Behind the bumper of a delivery robot, one part holds its guides, its switches and its end stops. Heights are from the top of the bottom plate, and sides from the robot's middle. Two guide bushes, 10 mm outside, sit 40 mm to each side and 36 up. Two polyurethane stops with M5 studs sit 20 mm to each side at the same height, and right behind each a strut leads to a post. Two switches with M12 barrels sit 135 mm to each side and 42 up, each set by two nuts. In a full hit each stop gets 1.2 kN; the switches need only a few newtons. The plate has 5.5 mm holes 42 mm to each side, 20 mm behind the plane on which the stops bear. 2,000 a year, indoors, near wet floors.

All the bumper's parts share one upright plane, so an angle of 3 mm S235, cut by laser and bent once, carries them in true relation. It is zinc plated.

The hit decides the layout. If the angle itself took 2 × 1.2 kN at 33 mm above its foot, the bend would see 79 N·m on 108 × 3² / 6 = 162 mm³, or 490 MPa. That is twice the yield. So the studs pass through 5.5 mm holes into the struts, the sheet is merely clamped between stop and strut, and the force goes through it.

What is left is light. The foot is 108 mm wide, and the upright runs out into two arms 24 mm high, which reach the switches 135 mm from the middle. Their holes are 12.4 mm.

The bushes' seats are reamed to 10 mm, since they are pressed in and set how the bumper slides. In the foot, 8.4 mm holes take threaded rivet bushes for M5.

The part in build123d (millimetres):

```python
"""Sensor bracket. Carries the bumper's guides and a switch on each wing. It is clamped between the bump stops and their struts, so that a hit passes through it. Its x runs toward the rear, and the stops bear at x = -223. Its z runs up from the floor, and the top of the bottom plate is at z = 32."""

from math import radians, tan
from build123d import *

Y = Vector(0, 1, 0)
Z = Vector(0, 0, 1)
SIDES = (1, -1)  # the robot's left and right


def both(*points):
    """Each point and its mirror image across the robot."""
    return [(side * p[0], *p[1:]) for p in points for side in SIDES]


CLEAR = {3: 3.4, 4: 4.5, 5: 5.5, 6: 6.6, 10: 10.5}  # clearance holes
RIVET_BUSH = {4: (7, 9.5, 3.8), 5: (8.4, 11, 4.4)}
BOTTOM_Z = 27
BOTTOM_T = 5
BOTTOM_TOP = BOTTOM_Z + BOTTOM_T
BUMPER_Z = 48
BUMPER_TOP = 88
BUMPER_MID = (BUMPER_Z + BUMPER_TOP) / 2
GUIDE_X = 40
GUIDE_D = 8
SENSOR_Y = -223
SENSOR_T = 3
GUIDE_BUSH = (GUIDE_D, 10, 15, 15)  # bore, outside, flange, length
SWITCH_X = 135
SWITCH_Z = 74
SWITCH_D = 12
SENSOR_SCREWS = both((42, -203))
STRUT_X = 20
STRUTS = both((STRUT_X, BUMPER_MID))


def rod(at, way, d, length, end_d=None):
    """A cylinder, or a cone that ends at end_d, from a point along a direction."""
    plane = Plane(Vector(*at), z_dir=way)
    return Solid.make_cone(d / 2, end_d / 2, length, plane) if end_d else Solid.make_cylinder(d / 2, length, plane)


def prism(wire, way):
    return Solid.extrude(Face(wire), way)


def bent(line, t, width):
    """Sheet of thickness t, bent at an inside radius t along a middle line of (x, z) points; width lies evenly about y = 0."""
    points, sides = [Vector(x, -width / 2, z) for x, z in line], []
    ways = [(b - a).normalized() for a, b in zip(points, points[1:])]
    for off in (t / 2, -t / 2):
        edges, start = [], points[0] + ways[0].cross(Y) * off
        for corner, u, v in zip(points[1:], ways, ways[1:]):
            back = 1.5 * t * tan(radians(u.get_angle(v)) / 2)
            p, q = corner - u * back + u.cross(Y) * off, corner + v * back + v.cross(Y) * off
            edges, start = [*edges, Edge.make_line(start, p), Edge.make_tangent_arc(p, u, q)], q
        sides.append([*edges, Edge.make_line(start, points[-1] + ways[-1].cross(Y) * off)])
    ends = [Edge.make_line(sides[0][k] @ u, sides[1][k] @ u) for k, u in ((0, 0), (-1, 1))]
    return prism(Wire([*sides[0], *sides[1], *ends]), Y * width)


def holes(points, d, z0, z1):
    """Upright holes in the piece that is being built."""
    add([rod((x, y, z0), Z, d, z1 - z0) for x, y in points], mode=Mode.SUBTRACT)


SENSOR_TOP = SWITCH_Z + 12
SENSOR_LINE = [(-192, BOTTOM_TOP + SENSOR_T / 2), (SENSOR_Y + SENSOR_T / 2, BOTTOM_TOP + SENSOR_T / 2), (SENSOR_Y + SENSOR_T / 2, SENSOR_TOP)]

foot, tip, low = GUIDE_X + 14, SWITCH_X + 13, SWITCH_Z - 12
with BuildPart() as bracket:
    add(bent(SENSOR_LINE, SENSOR_T, 2 * tip))
    with BuildSketch(Plane.YZ.offset(SENSOR_Y)):
        for side in SIDES:
            Polygon(*[(side * y, z) for y, z in ((foot, 0), (tip, 0), (tip, low), (foot + 18, low), (foot, low - 18))][::side], align=None)
        for places, d in ((both((GUIDE_X, BUMPER_MID)), GUIDE_BUSH[1]), (both((SWITCH_X, SWITCH_Z)), SWITCH_D + 0.4), (STRUTS, CLEAR[5])):
            with Locations(*places):
                Circle(d / 2)
    extrude(amount=80, mode=Mode.SUBTRACT)
    holes([(y, x) for x, y in SENSOR_SCREWS], RIVET_BUSH[5][0], BOTTOM_TOP, BOTTOM_TOP + SENSOR_T)

result = bracket.part
```
